One long side of a motor controller's case carries the fan and the drivers' brackets, and comes off with them for service. Measure x from the panel's middle, z up from its bottom edge and y inward from its outer face, in mm.

- Chassis: a lip behind the panel, M4 threads at x ±76, z 7.
- Fan: 80 x 80 frame, 85 g, centred at x 76, z 73.5; M4 screws on a 71.5 square, 76 bore. The same screws hold a wire finger guard on the panel's outer face.
- Brackets: three, up to 0.1 kg each with boards; M4 screws from outside at x −130, −96.7 and −30.1, z 40 and 99. A fourth bay, at x −63.4, has the same holes but stays empty.
- Cover: 297.6 wide inside, its top's underside at z 118.8. Its M4 screws come in at x 0, y 7 from above, and at y 14, z 103 from both ends.
- Room air up to 40 °C; 500 a year.

The cover's screws arrive from above and from both ends, so a flat plate won't do. The panel is 1.5 mm 5052-H32, laser-cut with three bends: a 22 mm lip along the top, and a tab 16 mm wide and 24 mm long folded down at each end of it. The tabs tie the upper corners to the cover, while two screws hold the bottom edge to the chassis.

The sheet is 295 mm wide, but the tabs stand 297.1 mm apart over their outsides, leaving 0.25 mm a side in the cover. Relief slots 2 mm wide run past the bend beside each tab.

Fan, bracket and chassis screws pass 4.3 mm holes. Lip and tabs have 5.4 mm holes for clinch nuts. The one in the lip ends 1.3 mm from the bend, so it is drilled after folding.

CAD program (build123d, mm):

```python
"""Fan panel."""

from build123d import *

WIDTH, DEPTH, HEIGHT = 300, 110, 120
T, BEND_R = 1.5, 1.5  # chassis and fan panel
COVER_T = 1.2
COVER_PLAY = 0.25
TOP = HEIGHT - COVER_T
SIDE = WIDTH / 2 - COVER_T - COVER_PLAY
PANEL_W = 295
PANEL_Y, WALL_Y = -DEPTH / 2 + 0.5, DEPTH / 2 - 3.5  # outer faces
LIP_HOLE = 7
LOW_X = (-76, 76)
TOP_Y = (PANEL_Y + LIP_HOLE, WALL_Y - LIP_HOLE)
PANEL_LIP, TAB_W, TAB_L, CORNER_Z = 22, 16, 24, 103  # tabs tie the panel's upper corners to the cover
TAB_Y = PANEL_LIP - TAB_W / 2
RELIEF_W, RELIEF_X = 2, SIDE - T - BEND_R - 0.5
M4_CLEAR = 4.3
M4_CLINCH = 5.4
FAN_X, FAN_Z = 76, 73.5
FAN_P = 71.5
FAN_BORE = 76
FAN_HOLES = [(FAN_X + i * FAN_P / 2, FAN_Z + k * FAN_P / 2) for i in (-1, 1) for k in (-1, 1)]
BAY_FIRST, BAY_PITCH, BAY_Z, BAY_ROWS = -130, 33.3, 69.5, 59
BAY_X = [BAY_FIRST + BAY_PITCH * k for k in range(4)]
ROW_Z = (BAY_Z - BAY_ROWS / 2, BAY_Z + BAY_ROWS / 2)
FLIP = Rot(180, 0, 0)


def folded(t, r, *middle):
    """Section of a sheet of thickness t, bent with inside radius r at the corners of its middle line."""
    with BuildSketch() as section:
        with BuildLine():
            FilletPolyline(*middle, radius=r + t / 2)
        trace(line_width=t)
    return section.sketch


def panel_openings():
    with BuildSketch() as openings:
        with Locations((FAN_X, FAN_Z)):
            Circle(FAN_BORE / 2)
        with Locations(*FAN_HOLES, *[(x, z) for x in BAY_X for z in ROW_Z], *[(x, LIP_HOLE) for x in LOW_X]):
            Circle(M4_CLEAR / 2)
    return openings.sketch


def channel(length, lip):
    """A strip across the case, on z = 0, with a lip folded up at each end."""
    side = SIDE - T / 2
    with BuildPart() as strip:
        with BuildSketch(Plane.XZ):
            add(folded(T, BEND_R, (-side, lip), (-side, T / 2), (side, T / 2), (side, lip)))
        extrude(amount=length / 2, both=True)
    return strip.part


def reliefs(length):
    """The slots on both sides of a channel's lips."""
    with BuildSketch() as slots:
        with GridLocations(WIDTH, length + RELIEF_W, 2, 2):
            SlotCenterToCenter(WIDTH - 2 * RELIEF_X, RELIEF_W)
    return slots.sketch


def on_sides(holes, out):
    """On the outer faces of the left lips, then the right, z outward."""
    return [Location((k * (SIDE + out), y, z), (0, 90 * k, 0)) for k in (-1, 1) for y, z in holes]


TAB_HOLES = [(PANEL_Y + TAB_Y, CORNER_Z)]
PANEL_NUTS = [place * FLIP for place in (Pos(0, TOP_Y[0], TOP - T), *on_sides(TAB_HOLES, -T))]
PANEL_SEATS = [Pos(0, -PANEL_Y) * place for place in PANEL_NUTS]

tabs = Pos(0, TAB_Y, TOP) * FLIP
with BuildPart() as panel:
    with BuildSketch(Plane.YZ):
        add(folded(T, BEND_R, (T / 2, 0), (T / 2, TOP - T / 2), (PANEL_LIP - TAB_W, TOP - T / 2)))
    extrude(amount=PANEL_W / 2, both=True)
    add(tabs * channel(TAB_W, TAB_L))
    with BuildSketch(tabs):
        add(reliefs(TAB_W))
    extrude(amount=T, mode=Mode.SUBTRACT)
    with BuildSketch(Plane.XZ):
        add(panel_openings())
    extrude(amount=-T, mode=Mode.SUBTRACT)
    with Locations(*PANEL_SEATS):
        Hole(M4_CLINCH / 2, T)

result = panel.part
```
